This piece joins a robot's forearm to the reducer that rolls it. Axial positions are from the reducer's output face, forward positive.

- Output: 45 mm across, eight M3 threads on a 34 circle. The reducer's fixed body, 54 across, ends at -3; its flange lies at -12.
- Cable sleeve: 12.5 across, with a collar 23 across and 2 thick on the output face, to be trapped.
- Forearm: 88 mm bore from -2.5 to a floor at 6.5; six M3 threads in the floor on an 81 circle, first at 30°.
- Fixed elbow: front face at -3.5, with a 75 mm bore behind it. Keep splashes out of this gap.
- Roll stop: a 5 mm pin, 31.25 from the axis, must strike a fixed screw head standing from -12 to -9.2. The head is 7 across and lies at 90° when the roll is at zero; the joint must roll 160° each way.
- Loads: 13 N m roll, 12 N m bending.
- Yearly need: 100.

Everything here is concentric, so I turn the hub from a 6061 slug in two chuckings. A recess of 45.02 mm centres it on the output, and the 87.98 mm rim centres the forearm. The rim is 5.7 mm thick and set back, so the six M3 heads behind it stay inside the forearm's bore.

A boss 73.8 mm across reaches back to -8.7 mm into the elbow's bore. Its groove, 71.5 mm at the floor and 2.6 wide, takes a 2 mm O-ring. The 1.75 mm left to the bore squeezes the ring by an eighth. Inside, a 55 mm hollow clears the fixed reducer body by 0.5 mm.

The stop pin is pressed 13.2 mm deep into a reamed through hole, which supports it well against 13 / 0.031 = 420 N. At 270° it lies opposite the screw head at zero roll, and meets it at 169° each way. A recess 23.2 mm across and 2 deep traps the sleeve's collar, and the sleeve passes through a 12.7 mm hole.

The model, in build123d:

```python
"""Neck hub. Joins the roll reducer's output, at z = 0, to the neck"""

import math
from types import SimpleNamespace as Sizes
from build123d import *

def polar(r, angle):
    return r * math.cos(math.radians(angle)), r * math.sin(math.radians(angle))


def circle(d, count, start=0):
    """Evenly spaced points on a bolt circle."""
    return [polar(d / 2, start + k * 360 / count) for k in range(count)]


LEAD = 0.5  # lead-in chamfers
PILOT = 2.5  # depth of the recesses that centre a link on its reducer
SLIP, GRIP = 0.02, 0.02  # play of a spigot in its bore; interference of a pressed dowel to 5 across
CLEAR = {2: 2.4, 2.5: 2.9, 3: 3.4, 4: 4.5, 5: 5.5, 6: 6.6, 8: 9}  # clearance holes
UNIT14 = Sizes(od=74, flange=7, pcd=64, count=8, body=54, depth=26, out=19, low=-32.5, bore=14, shaft=18,
               face=45, out_pcd=34, out_count=8, out_m=3, hub=27, hub_pcd=20.5, ratio=80)
COLLAR_T, COLLAR_OVER = 2, 5  # of the cable sleeves: thickness, and how much wider than the reducer's shaft
ROLL_STOP_R = 31.25
HUB_D, HUB_T, HUB_STEP, HUB_SCREWS = 88, 9, 3.3, circle(81, 6, 30)  # inside the neck
HUB_BOSS = (73.8, -8.7)
HUB_GROOVE = (71.5, -7.9, -5.3)
ORIGIN = [(0, 0)]


def level(z):
    return Pos(0, 0, z)


def spots(frame, points=ORIGIN):
    return [frame * Pos(*p) for p in points]


def broken(points):
    """A profile of (r, z) or (r, z, chamfer), with its chamfers worked out."""
    out = []
    for k, (r, z, *cut) in enumerate(points):
        for r2, z2, *_ in (points[k - 1], points[(k + 1) % len(points)]) if cut else ():
            share = cut[0] / math.hypot(r2 - r, z2 - z)
            out.append((r + (r2 - r) * share, z + (z2 - z) * share))
        out += [] if cut else [(r, z)]
    return out


def half_section(points):
    """The sketch of a round piece, in XZ."""
    return Face(Wire.make_polygon([(r, 0, z) for r, z in broken(points)]))


def turned(points, at=Location()):
    """A profile of (r, z) or (r, z, chamfer), revolved about the z axis of the frame."""
    return at * Solid.revolve(half_section(points), 360, Axis.Z)


def rod(d, z0, z1, at=Location()):
    return at * Solid.make_cylinder(d / 2, abs(z1 - z0), Plane.XY.offset(min(z0, z1)))


def drill(at, points, d, depth):
    add([rod(d, -depth, 0, p) for p in spots(at, points)], mode=Mode.SUBTRACT)


def blind(d, depth, core, deeper):
    """A hole with its drilled core under it, which ends in the point of a carbide drill."""
    floor = -depth - deeper
    return [(core / 2, -depth), (core / 2, floor), (0, floor - core / 2 * math.tan(math.radians(20))), (0, 0), (d / 2, 0), (d / 2, -depth)]


def ream(at, points, d, depth, through=False):
    """Dowel holes, with a lead-in."""
    hole = rod(d, -depth, 0) if through else turned(blind(d, depth, round(d - 0.2, 1), 1))
    mouth = turned([(0, 0), (d / 2 + 0.3, 0), (0, -d / 2 - 0.3)])
    add([p * cut for p in spots(at, points) for cut in (hole, mouth)], mode=Mode.SUBTRACT)


def output_screws(unit):
    return circle(unit.out_pcd, unit.out_count)


def sleeve_r(unit):
    return unit.bore / 2 - 0.75


way = sleeve_r(UNIT14) + 0.1
r, face, collar, top = (HUB_D - SLIP) / 2, UNIT14.face / 2 + SLIP / 2, (UNIT14.shaft + COLLAR_OVER) / 2 + 0.1, HUB_T - PILOT
(boss, back), room, (root, *groove) = HUB_BOSS, UNIT14.body / 2 + 0.5, HUB_GROOVE
with BuildPart() as hub:
    revolve(half_section([(way, top, 0.3), (r, top, LEAD), (r, HUB_STEP - PILOT, 0.3), (boss / 2, HUB_STEP - PILOT), (boss / 2, back, 0.3), (room, back, 0.3), (room, -PILOT),
                          (face, -PILOT, LEAD), (face, 0), (collar, 0, 0.3), (collar, COLLAR_T), (way, COLLAR_T, 0.3)]), Axis.Z)
    add(rod(HUB_D, *groove) - rod(root, *groove), mode=Mode.SUBTRACT)
    ream(level(top), [polar(ROLL_STOP_R, 270)], 5 - GRIP, top - back, through=True)
    drill(level(top), output_screws(UNIT14), CLEAR[3], top)
    drill(level(top), HUB_SCREWS, CLEAR[3], HUB_T - HUB_STEP)

result = hub.part
```
